A wheelchair's joystick housing needs its upper half: the part that carries the controls. Two a year.

The lower half is 96 mm wide, with a 2.5 mm wall and 10 mm rounded edges. Its rim runs under a level deck 62 mm long, then under a slope that rises forward at 44 degrees for 155 mm. The joint lies 11 mm beneath the finished outer surface. At the top of the slope the housing turns level, and the joint comes out through that level face, 16 mm further forward. Take the fold between deck and slope, on that surface, as the datum. Four 3.5 mm tapping screws come up through the joint and enter your part by 8 mm. They sit 35 mm each side of the middle, 47 mm behind the fold and 128 mm up the slope.

You place the controls: a joystick with a 30 mm body and a 48 mm flange, held by two 2.9 mm screws 40 mm apart; an emergency stop for a 22 mm hole, with a 30 mm cap; and four 12 mm push buttons with 17 mm bezels. The rider's hand rests at the stick, and a fist may land on the stop.

The stick needs a level seat and the buttons need to be seen, so the stick goes on the deck, 27 mm behind the fold, and everything else on the slope.

The stop must be quick to hit but not brushed while steering. I put it 110 mm up the slope and 16 mm off the middle, out of the stick's line. The four buttons lie between, at 58 and 82 mm and 22 mm each side, which leaves about 5 mm between the nearest bezel and the stop's cap.

The cover is a 2.5 mm shell with 10 mm rounded edges. Four 9 mm bosses reach down to the joint. Their 2.7 mm pilots are 9 mm deep, enough for the screws, and end 2 mm under the surface, so no hole shows. Two smaller bosses hold the stick.

Bosses square to two different faces would need a mould with slides. Sintered PA12 makes them without any, and is tough enough for a fist.

CAD program (FreeCAD, mm):

```python
"""Joystick cover.

x points to the rider's left, y to the rear, z up; the fold between deck and slope lies at y = -17.4, z = 92.
Places on the slope count from the foot of the housing's sloping underside, 54 mm beneath the slope's surface:
first to the rider's right, then up the slope, where the fold is at 30.5.
"""

import math
import FreeCAD as App
import Part
from FreeCAD import Vector

CONSOLE_W = 96
CONSOLE_WALL = 2.5
CONSOLE_EDGE = 10
RAMP_ANGLE, RAMP_L, RAMP_H, KEEL, DECK, NOSE, CONSOLE_REAR, COVER_H = 44, 175, 54, (-33, 32), 92, 200, 45, 11
RAMP_SIN, RAMP_COS = math.sin(math.radians(RAMP_ANGLE)), math.cos(math.radians(RAMP_ANGLE))
RAMP = App.Placement(Vector(0, *KEEL), App.Rotation(Vector(-1, 0, 0), Vector(0, -RAMP_COS, RAMP_SIN), Vector(0, RAMP_SIN, RAMP_COS), "ZXY"))
NOSE_Y = KEEL[0] - RAMP_L * RAMP_COS
STICK_Y = 10
STOP_AT = (-16, 140)
BUTTONS_AT = [(x, s) for s in (112, 88) for x in (22, -22)]  # on/off, mode and speed, horn, lamps
CONSOLE_SCREW_X = 35
CONSOLE_SCREW_S = 158
CONSOLE_SCREW_Y = 30
Z = Vector(0, 0, 1)


def outline(*corners):
    """A polygon; a corner's third number is its radius."""
    points = [Vector(0, c[0], c[1]) for c in corners]
    bends = []
    for i, c in enumerate(corners):
        p = points[i]
        if len(c) > 2:
            r = c[2]
            u = (points[i - 1] - p).normalize()
            v = (points[(i + 1) % len(points)] - p).normalize()
            half = u.getAngle(v) / 2
            reach = r / math.tan(half)
            middle = p + (u + v).normalize() * (r / math.sin(half) - r)
            bends.append((p + u * reach, middle, p + v * reach))
        else:
            bends.append((p,))
    edges = []
    for i, bend in enumerate(bends):
        edges.append(Part.LineSegment(bends[i - 1][-1], bend[0]).toShape())
        if len(bend) > 1:
            edges.append(Part.Arc(*bend).toShape())
    return Part.Face(Part.Wire(edges))


def extrude_both(face, amount):
    return face.translated(Vector(-amount, 0, 0)).extrude(Vector(2 * amount, 0, 0))


def boss(part, d, length, along, *spots):
    return part.fuse([Part.makeCylinder(d / 2, length, s, along) for s in spots]).removeSplitter()


def hole(part, d, depth, along, *spots):
    return part.cut([Part.makeCylinder(d / 2, depth, s, along) for s in spots])


def on_ramp(a, s, n):
    return RAMP.multVec(Vector(a, s, n))


def ramp_meets(n, z):
    """Where the plane n over the sloping underside reaches height z."""
    return on_ramp(0, (z - KEEL[1] - n * RAMP_COS) / RAMP_SIN, n).y, z


def console_body(wall=0.0):
    r, deck, keel, nose = CONSOLE_EDGE + 2 - wall, DECK - wall, KEEL[1] + wall, NOSE - wall
    chin = on_ramp(0, RAMP_L, 0).z + wall * (1 / RAMP_COS - RAMP_SIN / RAMP_COS)
    side = outline((CONSOLE_REAR - wall, keel, r), (CONSOLE_REAR - wall, deck, r), (*ramp_meets(RAMP_H - wall, deck), r + 2 * wall), (*ramp_meets(RAMP_H - wall, nose), r),
                   (NOSE_Y + wall, nose, r), (NOSE_Y + wall, chin, r), (*ramp_meets(wall, keel), r + 10))
    half_width = CONSOLE_W / 2 - wall
    body = extrude_both(side, half_width)
    rims = [e for e in body.Edges if abs(abs(e.CenterOfMass.x) - half_width) < 1e-3]
    return body.makeFillet(CONSOLE_EDGE - wall, rims)


def console_parting():
    """All that lies on the cover's side of the seam."""
    return outline((80, DECK - COVER_H), (80, NOSE + 10), ramp_meets(RAMP_H - COVER_H, NOSE + 10), ramp_meets(RAMP_H - COVER_H, DECK - COVER_H))


up, seam, sides = RAMP.Rotation.multVec(Z), RAMP_H - COVER_H, (-CONSOLE_SCREW_X, CONSOLE_SCREW_X)
part = console_body().cut(console_body(CONSOLE_WALL))
part = part.common(extrude_both(console_parting(), CONSOLE_W))

ramp_screws = [on_ramp(x, CONSOLE_SCREW_S, seam) for x in sides]
deck_screws = [Vector(x, CONSOLE_SCREW_Y, DECK - COVER_H) for x in sides]
part = boss(part, 9, COVER_H - 1, up, *ramp_screws)
part = boss(part, 9, COVER_H - 1, Z, *deck_screws)
part = hole(part, 2.7, 9, up, *ramp_screws)
part = hole(part, 2.7, 9, Z, *deck_screws)

part = boss(part, 7, 7, -Z, Vector(-20, STICK_Y, DECK - 1), Vector(20, STICK_Y, DECK - 1))
part = hole(part, 2.3, 8, -Z, Vector(-20, STICK_Y, DECK), Vector(20, STICK_Y, DECK))
part = hole(part, 30.5, 10, -Z, Vector(0, STICK_Y, DECK))
part = hole(part, 22.3, 5, -up, on_ramp(*STOP_AT, RAMP_H))  # a hand's breadth from the stick, and off its line
part = hole(part, 12.2, 5, -up, *[on_ramp(x, s, RAMP_H) for x, s in BUTTONS_AT])

result = part.removeSplitter()
Part.show(result)
```
